- Spaces the 3 mm balls of one row in a linear guide and keeps them together during assembly. 2,000 a year.
- Datum: the rail's mid-length, on the line through the ball centres.
- The rail is 53 mm long. The gap between rail and table is 1.5 mm wide.
- There is room 2.5 mm above the ball line and 4.8 mm below it.
- Table stroke is up to 30 mm, so the cage travels 7.5 mm each way. Every ball must stay on the rail, and the guide needs ten balls in the row.
- Two 2 mm pins cross the gap at ±24.5 mm, 3.5 mm below the ball line. They must stop a cage that creeps, without touching it in normal travel.
- The balls carry the load; the cage feels only drag, in lithium grease.

Ten balls at 4 mm pitch span 36 mm between end centres. With 7.5 mm of travel they reach 25.5 mm from the middle, 1 mm inside the rail's end. An eleventh ball would run off.

The cage is a flat acetal strip, 41 mm long and 1.2 mm thick, with 0.3 mm of total side play in its gap. Its pockets are 3.1 mm spheres whose mouths measure 2.86 mm, so a ball snaps in and stays. Acetal is springy enough for that and slides well on steel. The outline moulds between two flat plates, gated on the skirt's edge, with plain 2.7 mm holes for the balls. The pockets themselves can't be moulded: a 3.1 mm core would stretch their mouths by 8% on its way out, and acetal stands about 5%. A 2.5 mm ball-shaped undercutting cutter mills them afterwards.

A skirt 31.5 mm long hangs below the balls between the two pins. The pins leave 47 mm, so the cage has 15.5 mm for its 15 mm of travel. The strip itself passes 0.3 mm above the pins.

CAD program (FreeCAD, mm):

```python
"""Cage. A strip about z = 0, with its balls on the x axis and y up.

x starts at the strip's end: at mid-travel the brief's datum lies at x = 20.5.
BALL_Z and SKIRT_Z are heights over the base of the slide; only their difference counts here.
"""

import FreeCAD as App
import Part
from FreeCAD import Vector

BALL_D, BALL_Z, BALLS, BALL_PITCH = 3, 20.3, 10, 4
CAGE_L, CAGE_T, CAGE_H = 41, 1.2, 4.4
CAGE_POCKET = BALL_D + 0.1  # a sphere; its mouths are 0.14 smaller than the ball, which snaps in and stays
SKIRT_L, SKIRT_Z = 31.5, 16.2  # the skirt runs between the retainer pins
BALL_XS = [CAGE_L / 2 + (k - (BALLS - 1) / 2) * BALL_PITCH for k in range(BALLS)]


def rounded_plate(length, height, y):
    """A plate centred on (CAGE_L / 2, y, 0), with its corners rounded."""
    corner = Vector((CAGE_L - length) / 2, y - height / 2, -CAGE_T / 2)
    plate = Part.makeBox(length, height, CAGE_T, corner)
    return plate.makeFillet(0.5, [e for e in plate.Edges if e.BoundBox.ZLength > CAGE_T / 2])


strip = rounded_plate(CAGE_L, CAGE_H, 0)
skirt = rounded_plate(SKIRT_L, BALL_Z - SKIRT_Z, (SKIRT_Z - BALL_Z) / 2)
cage = strip.fuse(skirt).removeSplitter()
cage = cage.cut([Part.makeSphere(CAGE_POCKET / 2, Vector(x, 0, 0)) for x in BALL_XS])

result = cage
Part.show(result)
```
